The front right corner of a disk tray needs a cover that shows two status lights and carries a 14.4 x 17 mm label. All sizes are from the centre of the tray's front face.

A lever beside it swings about an axis 44 right and 19 back, and its end sweeps a 25 mm radius; the cover must stay inside that. It may reach 54.5 right and 13.3 up and down, and, outside the head, must stay ahead of the bay's mouth at 10.2 back.

The head behind it is hollow, with inner faces 10.6 up and down. Its roof and floor each have a window from 26.4 to 38.4 right and 12.7 to 15.7 back. Light guides, 1.6 x 2.2 mm, end 0.3 behind the front face, at 51.3 right, 7.7 up and down.

It sees handling only, no working load. It goes on without tools, must not rattle, and is V-0. We build 200,000 a year.

I mould this as a hollow shell in PC-ABS V0, with walls of about 1.8 mm and 8.7 mm deep, which keeps it 1.5 mm off the bay's mouth. Its left end follows a 24.4 mm radius about the lever's axis, for an even 0.6 mm gap through the swing. That end is also left open, so one slide cores the inside.

Two tongues, about 1.1 mm thick, snap into the head's windows. Their barbs stand 0.7 mm high, and the holding face is slanted, so the tongue's spring pulls the cap tight instead of leaving it loose by the tolerance. The tongues sit toward the left, so two tabs centre the right end inside the head.

The light openings leave 0.5 mm round each guide. The label lies in a recess 0.3 mm deep, with 0.3 mm round its edge.

CAD program (OpenSCAD, mm):

```openscad
// Label cap.

$fn = 96;
eps = 0.01;

DRAFT = 0.5;
PLAY = 0.2;
EDGE_R = 0.5;
WIDTH = 108;
BEZEL_WIDTH = 109;
BEZEL_HEIGHT = 26.5;
BEZEL_DEPTH = 8.7;
SIDE = WIDTH / 2;
BEZEL_SIDE = BEZEL_WIDTH / 2;
BEZEL_TOP = BEZEL_HEIGHT / 2;
PIVOT = [44, 19];
RECESS_DEPTH = 0.3;
SNAP_X = [26.4, 38.4];  // windows for the label cap's barbs
SNAP_Y = [12.7, 15.7];
SEAM_R = 25;  // the lever swings round the label cap
SEAM_GAP = 0.6;
CAP_WALL = 1.8;
TONGUE_Z = [9.3, 10.55];
TONGUE_BARB = 0.7;
CAP_TAB_X = [42, 50];  // tabs that centre its right end in the head
CAP_TAB_END = 10.5;
LAMP_X = [49.2, 52.6];
LAMP_TOP = 11.5;
LAMP_PLAY = 0.5;  // round the light guides' tips
FRONT_LABEL_X = 40.3;
FRONT_LABEL = [14.4, 17];
LABEL_ROOM = 0.6;
RAIL_GAP = 102.2;
LEFT_RAIL = 2.3;
LIGHT_X = [LEFT_RAIL - SIDE + RAIL_GAP, 52.1];
LIGHT_HIGH = 2.2;
LIGHT_Z = 7.7;

// A rectangle given by its edges.
module patch(u0, u1, v0, v1) {
    translate([u0, v0]) square([u1 - u0, v1 - v0]);
}

// The x of the cap's round left end, at y back from the front face.
function seam_x(y) =
    PIVOT[0] - sqrt(pow(SEAM_R - SEAM_GAP, 2) - pow(PIVOT[1] - y, 2));

// The inside of the label cap, open to the left.
module cap_hollow() {
    length = 35;
    grow = length * tan(DRAFT);
    half = BEZEL_TOP - CAP_WALL - PLAY;
    right = BEZEL_SIDE - CAP_WALL;

    module drafted(y0, y1, z) {
        hull() {
            translate([right - length, 0, 0])
                rotate([90, 0, 90])
                    linear_extrude(eps)
                        patch(y0 - grow, y1 + grow, -z - grow, z + grow);
            translate([right - eps, 0, 0])
                rotate([90, 0, 90])
                    linear_extrude(eps)
                        patch(y0, y1, -z, z);
        }
    }

    drafted(CAP_WALL, BEZEL_DEPTH - CAP_WALL, half);
    drafted(CAP_WALL, PIVOT[1], TONGUE_Z[0]);
}

module cap_profile() {
    steps = 48;
    polygon(concat(
        [for (i = [0:steps]) let (y = BEZEL_DEPTH * (1 - i / steps)) [seam_x(y), y]],
        [for (i = [0:24]) let (a = -90 + 90 * i / 24)
            [BEZEL_SIDE - EDGE_R + EDGE_R * cos(a), EDGE_R + EDGE_R * sin(a)]],
        [[BEZEL_SIDE, BEZEL_DEPTH]]
    ));
}

// upper half of the drafted shell, still solid
module cap_body() {
    hull() {
        linear_extrude(eps, center = true) cap_profile();
        translate([0, 0, BEZEL_TOP - eps])
            linear_extrude(eps)
                offset(delta = -BEZEL_TOP * tan(DRAFT)) cap_profile();
    }
}

low = TONGUE_Z[0];
high = TONGUE_Z[1];

// snap tongue; the barb's slanted face draws the cap on to the head
module tongue() {
    catch = SNAP_Y[0] - 0.05;
    tip = SNAP_Y[1] - PLAY;
    translate([SNAP_X[0] + PLAY / 2, 0, 0])
        rotate([90, 0, 90])
            linear_extrude(SNAP_X[1] - SNAP_X[0] - PLAY)
                polygon([
                    [BEZEL_DEPTH - 1, low],
                    [tip, low],
                    [tip, high],
                    [catch + 0.9, high + TONGUE_BARB],
                    [catch + PLAY, high + TONGUE_BARB],
                    [catch, high],
                    [BEZEL_DEPTH - 1, high]
                ]);
}

module tab() {
    translate([0, 0, low])
        linear_extrude(high - low)
            patch(CAP_TAB_X[0], CAP_TAB_X[1], BEZEL_DEPTH - 1, CAP_TAB_END);
}

module label_recess() {
    translate([FRONT_LABEL_X, RECESS_DEPTH, 0])
        rotate([90, 0, 0])
            linear_extrude(1)
                square([FRONT_LABEL[0] + LABEL_ROOM, FRONT_LABEL[1] + LABEL_ROOM], center = true);
}

module lamp_recess() {
    translate([0, RECESS_DEPTH, 0])
        rotate([90, 0, 0])
            linear_extrude(1)
                patch(LAMP_X[0], LAMP_X[1], -LAMP_TOP, LAMP_TOP);
}

module lights() {
    for (z = [-LIGHT_Z, LIGHT_Z])
        translate([LIGHT_X[0] - LAMP_PLAY, 0, z - LIGHT_HIGH / 2 - LAMP_PLAY])
            cube([
                LIGHT_X[1] - LIGHT_X[0] + 2 * LAMP_PLAY,
                CAP_WALL + 1,
                LIGHT_HIGH + 2 * LAMP_PLAY
            ]);
}

module cap() {
    difference() {
        for (side = [0, 1])
            mirror([0, 0, side]) {
                cap_body();
                tongue();
                tab();
            }
        cap_hollow();
        label_recess();
        lamp_recess();
        lights();
    }
}

cap();
```
